- Closes the underside of a micro servo. Datum: middle of the base, z up, x toward the motor.
- The middle section meets it at z 7.25, outline 23 x 12 mm, corners R1.2. Two tongues on that section, x -7.5 to 0.5, outer faces 10.56 apart, hang 0.55 down and locate the cover.
- Motor: 11.95 diameter on x 5.1, lower end at z 3.25.
- Circuit board: 21.3 x 10, corners clipped on |x| + |y| = 13, from z 2.45 to 3.25, with parts up to 1.5 below it. A 0.1 film will line the floor.
- Four M1.4 screws from below at x ±10.3, y ±4.8. Their heads, 2.3 x 0.7, may not stand below the base.
- Lead grommet: opening 4.6 x 2.4, R1, in the end at x -11.5, centred on z 6.9 and shared with the middle section.
- Dry, up to 100 °C, no sealing. 2,000 a year.

The walls are thin and hot, and 2,000 a year does not pay for a die, so the cover is milled from 6061-T6: inside and outline first, then the base.

The motor is as wide as the cover. A 12 mm bore leaves no wall at the sides, so I open a 3.6 mm window there, with 0.28 mm of wall at its edges. The bore stops at z 3, 0.25 below the motor, so the cover never presses on it.

The room is 21.9 x 10.6 mm over a 0.6 mm floor. The tongues fit its width with 0.04 mm of play, after a 0.15 mm lead-in. Its cut corners leave 0.45 mm of metal beside the screw holes (0.33 mm at the motor's bore), and their R1.6 lets a 3 mm cutter pass.

Notches 0.7 mm deep take the screw heads flush. Below z 1.2 the room's corners step further in, which keeps 0.45 mm between room and notch.

The model, in build123d:

```python
"""Bottom cover."""

import math
from build123d import *

CASE_L = 23
CASE_W = 12
CORNER_R = 1.2
LOWER_SEAM = 7.25
ROOM_L, ROOM_W, ROOM_CUT, ROOM_R = 21.9, 10.6, 13.4, 1.6  # eight-sided room; its corners lie on x + y = ROOM_CUT
LEAD_IN = 0.15  # on both parts of a fit, 0.3 together
WINDOW_W = 3.6
WINDOW_Z = 3
MESH_1 = (7, 25, 0.6, 20)
MESH_4 = (8, 32, 0.5, 25)
MODULE = 0.3


def centres(mesh):
    return MODULE * (mesh[0] + mesh[1]) / 2


OUTPUT_X = -5.7
ARBOR_X = OUTPUT_X + centres(MESH_4)
MOTOR_X = ARBOR_X + centres(MESH_1)
FLOOR_T, BASE_CHAMFER, NOTCH_R, NOTCH_H = 0.6, 0.2, 1.25, 0.7
WELL_Z, WELL_CUT = 1.2, 12.7  # below this height the room's corners stand further in and roof the notches
SCREW_HOLE_D = 1.5
SCREW_X, SCREW_Y = CASE_L / 2 - CORNER_R, CASE_W / 2 - CORNER_R
SCREW_SPOTS = [(-SCREW_X, -SCREW_Y), (SCREW_X, -SCREW_Y), (SCREW_X, SCREW_Y), (-SCREW_X, SCREW_Y)]
MOTOR_BORE_D = 12  # the end cap at the motor's lower end, 11.7 across, leads it in, and heat-sink compound fills the gap
RELIEF_Z = 6.9
RELIEF_NECK = (4.6, 2.4)
NECK_R = 1
ON_BASE = (Align.CENTER, Align.CENTER, Align.MIN)


def level(z):
    return Plane.XY.offset(z)


def case_outline():
    with BuildSketch() as outline:
        RectangleRounded(CASE_L, CASE_W, CORNER_R)
    return outline.sketch


def room_corners(inset=0.0, width=ROOM_W, corner=ROOM_CUT):
    """The eight-sided room inside the case; its cut corners leave metal round the screws."""
    x, y, cut = ROOM_L / 2 - inset, width / 2 - inset, corner - inset * math.sqrt(2)
    return [(x, x - cut), (x, cut - x), (cut - y, y), (y - cut, y), (-x, cut - x), (-x, x - cut), (y - cut, -y), (cut - y, -y)]


def room_outline(inset=0.0, radius=ROOM_R, corner=ROOM_CUT):
    with BuildSketch() as room:
        Polygon(*room_corners(inset, corner=corner), align=None)
        fillet(room.vertices(), radius)
    return room.sketch


def relief_notch():
    """The opening for the strain relief's neck, partly in the bottom cover and partly in the middle section."""
    with BuildSketch(Plane.YZ.offset(-CASE_L / 2)) as notch:
        with Locations((0, RELIEF_Z)):
            RectangleRounded(*RELIEF_NECK, NECK_R)
    return notch.sketch


with BuildPart() as cover:
    extrude(case_outline(), LOWER_SEAM)
    chamfer(cover.edges().group_by(Axis.Z)[0], BASE_CHAMFER)
    with BuildSketch():
        with GridLocations(CASE_L + 2 * CORNER_R, CASE_W + 2 * CORNER_R, 2, 2):
            RectangleRounded(4 * CORNER_R + 2 * NOTCH_R, 4 * CORNER_R + 2 * NOTCH_R, NOTCH_R)
    extrude(amount=NOTCH_H, mode=Mode.SUBTRACT)
    # Room, its lead-in and its well
    extrude(level(WELL_Z) * room_outline(), LOWER_SEAM, mode=Mode.SUBTRACT)
    chamfer(cover.faces().sort_by(Axis.Z)[-1].inner_wires()[0].edges(), LEAD_IN)
    extrude(level(FLOOR_T) * room_outline(corner=WELL_CUT), WELL_Z - FLOOR_T, mode=Mode.SUBTRACT)
    with Locations((MOTOR_X, 0, WINDOW_Z)):
        Cylinder(MOTOR_BORE_D / 2, LOWER_SEAM, align=ON_BASE, mode=Mode.SUBTRACT)
        Box(WINDOW_W, 2 * CASE_W, LOWER_SEAM, align=ON_BASE, mode=Mode.SUBTRACT)
    extrude(relief_notch(), CORNER_R, mode=Mode.SUBTRACT)
    with Locations(*SCREW_SPOTS):
        Hole(SCREW_HOLE_D / 2)

result = cover.part
```
